We need the electronics deck of a serving robot's base, 150 a year, indoors and dry. Measure from its centre, x left and y rear, and from its underside. Pillars clamp it from above and below with M8 at (±95, ±146). Two spring posts, M12, hang at (±152, −5) and push up with 39 N each, more over bumps. Four struts bear on upright faces at y −168 (x ±58) and at x ±175 (y 10), by M5 screws 10.5 mm below the underside; each may push 580 N up and 234 N inward.

On top go a 150 by 90 board at (0, −72), with M3 points at (±70, ±40), (0, 25) and (0, −40) from its own centre, and two 76 by 92 boards at (±126, 52), with points at (±34, ±42). They need air beneath. A rail takes M5 at (±60, 120). Leads rise at (0, −2) and (110, −55).

The struts want upright faces on three sides and the springs want a stiff plate. Bent edges give both. I take 2 mm S235, laser cut, with all four edges folded to 18 mm below the sheet. The outside is 350 by 336, so the front and side flanges lie exactly where the struts bear. Their clinch nuts sit in the flanges, 10.5 mm down, and leave about 4 mm of metal below the hole.

The boards stand on self-clinching standoffs in 4.2 mm holes, so nobody has to hold nuts from below. Windows of 52 by 60 under each board let air through, two of them under the large one. Three more windows save weight between the fixings. The post holes are 13.5 mm for M12, and the two lead holes are 28 mm to take rubber grommets. Powder coat finishes it.

The model, in build123d:

```python
"""Middle deck."""

from build123d import *

THIN = 2
SHEET = 3
CLEAR = {3: 3.4, 4: 4.5, 5: 5.5, 6: 6.6, 8: 9, 12: 13.5}  # clearance holes, ISO 273 medium
CLINCH_HOLE = 6.4


def corners(x, y):
    return [(x, y), (-x, y), (-x, -y), (x, -y)]


DECK_Z = 100
LOWER_PILLAR = 200
PILLARS = corners(95, 146)
MIDDLE_Z = DECK_Z + SHEET + LOWER_PILLAR
MIDDLE_DECK = (350, 336)
DECK_EDGE = 18
GROMMET_HOLE = 28
SIGNAL_WAY = (0, -2)
TAPE_WAY = (110, -55)
AXLE_Y = -50  # the drive wheels' axle, ahead of the deck's centre; the spring posts are placed from it
MOTOR_X = 123
CHEEK_X = 181
MID_X = (MOTOR_X + CHEEK_X) / 2
SPRING_Y = 45
POST_THREAD = 12
STRUT_SCREW_Z = MIDDLE_Z - 10.5
FRONT_ROLLER_X, SIDE_ROLLER_Y = 58, 10
STRUT_TOPS = [((s * FRONT_ROLLER_X, -MIDDLE_DECK[1] / 2, STRUT_SCREW_Z), (0, -1, 0)) for s in (1, -1)] + [((s * MIDDLE_DECK[0] / 2, SIDE_ROLLER_Y, STRUT_SCREW_Z), (s, 0, 0)) for s in (1, -1)]
STANDOFF_HOLE = 4.2
MAIN_AT = (0, -72)
MAIN_HOLES = corners(70, 40) + [(0, 25), (0, -40)]
DRIVER_X = 126
DRIVER_Y = 52
DRIVER_HOLES = corners(34, 42)
RAIL_Y = 120
RAIL_SCREW_X = 60


def rod(d, start, way, length):
    return Solid.make_cylinder(d / 2, length, Plane(start, z_dir=way))


def fold(t, width, reach, sign=1, radius=None):
    """A square bend and its flange, on the edge x = 0 of a sheet from z = 0 to t: up (1) to z = reach, or down (-1) to z = -reach."""
    r = radius or t
    middle = t / 2 + sign * (r + t / 2)
    with BuildPart() as bend:
        with BuildSketch(Plane.XZ):
            with Locations((0, middle)):
                Circle(r + t)
                Circle(r, mode=Mode.SUBTRACT)
                Rectangle(r + t, r + t, align=(Align.MIN, Align.MAX if sign > 0 else Align.MIN), mode=Mode.INTERSECT)
            with Locations((r + t / 2, (middle + sign * reach) / 2)):
                Rectangle(t, reach - sign * middle)
        extrude(amount=width / 2, both=True)
    return bend.part


def bores(d, holes, depth=12):
    return [rod(d, Vector(point) + Vector(way) * 3, -Vector(way), depth) for point, way in holes]


def drilled(*groups):
    """Circles for a sketch, from (diameter, places) pairs."""
    return [Pos(x, y) * Face(Wire.make_circle(d / 2)) for d, spots in groups for x, y in spots]


def both_drives(x, y):
    """A place on the left drive unit, from its axle, and the same on the right one."""
    return [(x, AXLE_Y + y), (-x, AXLE_Y + y)]


BOARD_SCREWS = [(MAIN_AT[0] + x, MAIN_AT[1] + y) for x, y in MAIN_HOLES] + [(s * DRIVER_X + x, DRIVER_Y + y) for s in (1, -1) for x, y in DRIVER_HOLES]
RAIL_SCREWS = [(RAIL_SCREW_X, RAIL_Y), (-RAIL_SCREW_X, RAIL_Y)]

t, (width, length) = THIN, (v - 4 * THIN for v in MIDDLE_DECK)
with BuildPart() as deck:
    with BuildSketch():
        Rectangle(width, length)
        with Locations([(MAIN_AT[0] + s * 36, MAIN_AT[1]) for s in (1, -1)] + [(s * DRIVER_X, DRIVER_Y) for s in (1, -1)]):  # air for the boards
            RectangleRounded(52, 60, 10, mode=Mode.SUBTRACT)
        with Locations((0, DRIVER_Y + 4)):  # save weight
            RectangleRounded(140, 64, 10, mode=Mode.SUBTRACT)
        with Locations((130, -105), (-130, -105)):
            RectangleRounded(52, 48, 10, mode=Mode.SUBTRACT)
        add(drilled((CLEAR[8], PILLARS), (CLEAR[POST_THREAD], both_drives(MID_X, SPRING_Y)), (STANDOFF_HOLE, BOARD_SCREWS), (CLEAR[5], RAIL_SCREWS), (GROMMET_HOLE, [SIGNAL_WAY, TAPE_WAY])), mode=Mode.SUBTRACT)
    extrude(amount=t)
    for start, span, along in ((0, width, length), (90, length, width)):
        with PolarLocations(span / 2, 2, start):
            add(fold(t, along, DECK_EDGE, -1))
    add(bores(CLINCH_HOLE, [((x, y, z - MIDDLE_Z), way) for (x, y, z), way in STRUT_TOPS], 6), mode=Mode.SUBTRACT)

result = deck.part
```
